At the back of a robot's outer arm, a cable conduit arrives from above and the customer plugs in wires and air. Datum: elbow axis, x to the rear; heights from the frame's rim, mm.
- Four M4 pillars end at height 48: (44, ±25.5), (72, ±25.5).
- Conduit fitting, vertical: 28.3 thread at (64, 0), nut 36 across flats below.
- Rear face at x = 100: three air unions with 10 mm threads at height 9, spaced 17; a 15-pole D-sub at height 22.5, fixing screws 33.3 apart; an M4 screw for the harness tie at height 33.5, 15.7 to one side.
- The moulded cover's opening is 69 wide at its top, 70.7 at the rim, and 50 high. The cover hides the box's sides ahead of x = 74.
- Above the box the cover has a well for the conduit, from x = 37 and 64 wide. It has no floor: the box's top must close it.
- A motor and its leads reach x = 28.
- The conduit swings with the arm; assume 50 N in any direction.
- It must be earthed to the pillars. Visible, indoors; 3,650 a year.

Connectors, a moving conduit and an earth path all suit a steel box, and at this number bent sheet needs no tool of its own. I cut it from 1.5 mm DC01, bend it three times and paint it.

The top is 68 mm wide and runs from x = 34 to the rear face. So it closes the cover's well, 3 mm past its front and 2 mm past each side; only the two bend reliefs leave small notches there. It rests on the four pillars, two ahead of the conduit and two behind, so the swinging hose can't tip it. Toothed washers under the screws bite through the paint for the earth.

Side walls start at x = 60, since the cover hides the sides ahead of 74; the open front lets the leads into the arm. The walls end 0.5 mm above the frame's rim, so that only the pillars set the height. The cover keeps 0.5 mm from the box at the top; its opening is drafted, so the gap at each side grows to 1.4 mm at the rim.

Below the bends the walls widen until the corners close to a 0.4 mm gap, which saves welding. Round reliefs end the side bends, so the sheet doesn't tear there.

The part in CadQuery (millimetres):

```python
"""User box. x and y count from the elbow's axis, z from the table under the robot: the frame's rim is at z = 205 (SEAM)."""

import cadquery as cq


def mirrored(spots):
    return [(x, side * y) for x, y in spots for side in (-1, 1)]


CLEARANCE = {3: 3.4, 4: 4.5, 5: 5.5}
UNION_D = 10
UNION_PITCH = 17
DSUB_CUT = (27.5, 10)
DSUB_POSTS = [(-16.65, 0), (16.65, 0)]
PG21 = dict(d=28.3)
TIE = dict(bundle=13.4, head=(6.4, 8.8, 4.6), hole=4.4)
TIE_ASIDE = TIE["bundle"] / 2 + TIE["head"][2] + TIE["hole"]
BOX_PILLAR = (-TIE_ASIDE, 238.5)
SEAM = 205
BOX_X, BOX_HALF, BOX_TOP, BOX_T, BOX_BEND = 100, 34, 254.5, 1.5, 1.5
BOX_FRONT, BOX_SIDE, BOX_LOW, GLAND_X = 34, 60, SEAM + 0.5, 64
STANDOFFS = mirrored([(44, 25.5), (72, 25.5)])
BOX_DSUB_Z, BOX_UNIONS_Z = 227.5, 214
BOX_UNIONS = [(k * UNION_PITCH, BOX_UNIONS_Z) for k in (-1, 0, 1)]
BOX_FOLD, BOX_RELIEF, BOX_CORNER_GAP = BOX_T + BOX_BEND, 2, 0.3


def dsub_cutout():
    return (
        cq.Workplane("YZ", origin=(BOX_X, 0, BOX_DSUB_Z))
        .rect(*DSUB_CUT)
        .extrude(-BOX_T)
        .edges("|X")
        .fillet(3)
        .pushPoints(DSUB_POSTS)
        .circle(1.6)
        .extrude(-BOX_T)
    )


def box_top():
    """The flat top of the user box, up to its three bends."""
    r = 2
    step, bend_y = BOX_SIDE - BOX_RELIEF, BOX_HALF - BOX_FOLD
    return (
        cq.Workplane("XY", origin=(0, 0, BOX_TOP))
        .moveTo(BOX_FRONT, 0)
        .lineTo(BOX_FRONT, BOX_HALF - r)
        .tangentArcPoint((r, r))
        .lineTo(step - r, BOX_HALF)
        .tangentArcPoint((r, -r))
        .lineTo(step, bend_y)
        .threePointArc((step + BOX_RELIEF / 2, bend_y - BOX_RELIEF / 2), (BOX_SIDE, bend_y))
        .lineTo(BOX_X - BOX_FOLD, bend_y)
        .lineTo(BOX_X - BOX_FOLD, 0)
        .mirrorX()
        .extrude(-BOX_T)
        .faces(">Z")
        .workplane(origin=(0, 0, BOX_TOP))
        .pushPoints([(GLAND_X, 0)])
        .hole(PG21["d"] + 0.3)
        .pushPoints(STANDOFFS)
        .hole(CLEARANCE[4])
    )


def box_wall(u0, u1, wider):
    """The corners of a wall of the user box from u0 to u1 along its bend, with its height as y; under the bend it widens to close the corners."""
    top, (w0, w1) = BOX_TOP - BOX_FOLD, (k * (BOX_BEND - BOX_CORNER_GAP) for k in wider)
    return [(u0, top), (u0 - w0, top - 2), (u0 - w0, BOX_LOW), (u1 + w1, BOX_LOW), (u1 + w1, top - 2), (u1, top)]


def box_fold(plane, origin, length):
    """A quarter-round bend, drawn about its axis and extruded along it."""
    k = 0.5**0.5
    return (
        cq.Workplane(plane, origin=origin)
        .moveTo(BOX_BEND, 0)
        .lineTo(BOX_FOLD, 0)
        .threePointArc((k * BOX_FOLD, k * BOX_FOLD), (0, BOX_FOLD))
        .lineTo(0, BOX_BEND)
        .threePointArc((k * BOX_BEND, k * BOX_BEND), (BOX_BEND, 0))
        .close()
        .extrude(length)
    )


def box_side():
    wall = (
        cq.Workplane("XZ", origin=(0, BOX_HALF, 0))
        .polyline(box_wall(BOX_SIDE, BOX_X - BOX_FOLD, (0, 1)))
        .close()
        .extrude(BOX_T)
    )
    fold = box_fold("YZ", (BOX_SIDE, BOX_HALF - BOX_FOLD, BOX_TOP - BOX_FOLD), BOX_X - BOX_FOLD - BOX_SIDE)
    return fold.union(wall)


def box_rear():
    wall = (
        cq.Workplane("YZ", origin=(BOX_X, 0, 0))
        .polyline(box_wall(BOX_FOLD - BOX_HALF, BOX_HALF - BOX_FOLD, (1, 1)))
        .close()
        .extrude(-BOX_T)
        .faces(">X")
        .workplane(origin=(BOX_X, 0, 0))
        .pushPoints(BOX_UNIONS)
        .hole(UNION_D + 0.3)
        .pushPoints([BOX_PILLAR])
        .hole(CLEARANCE[4])
        .cut(dsub_cutout())
    )
    fold = box_fold("XZ", (BOX_X - BOX_FOLD, BOX_HALF - BOX_FOLD, BOX_TOP - BOX_FOLD), 2 * (BOX_HALF - BOX_FOLD))
    return fold.union(wall)


side = box_side()
result = box_top().union(side).union(side.mirror("XZ")).union(box_rear())
```
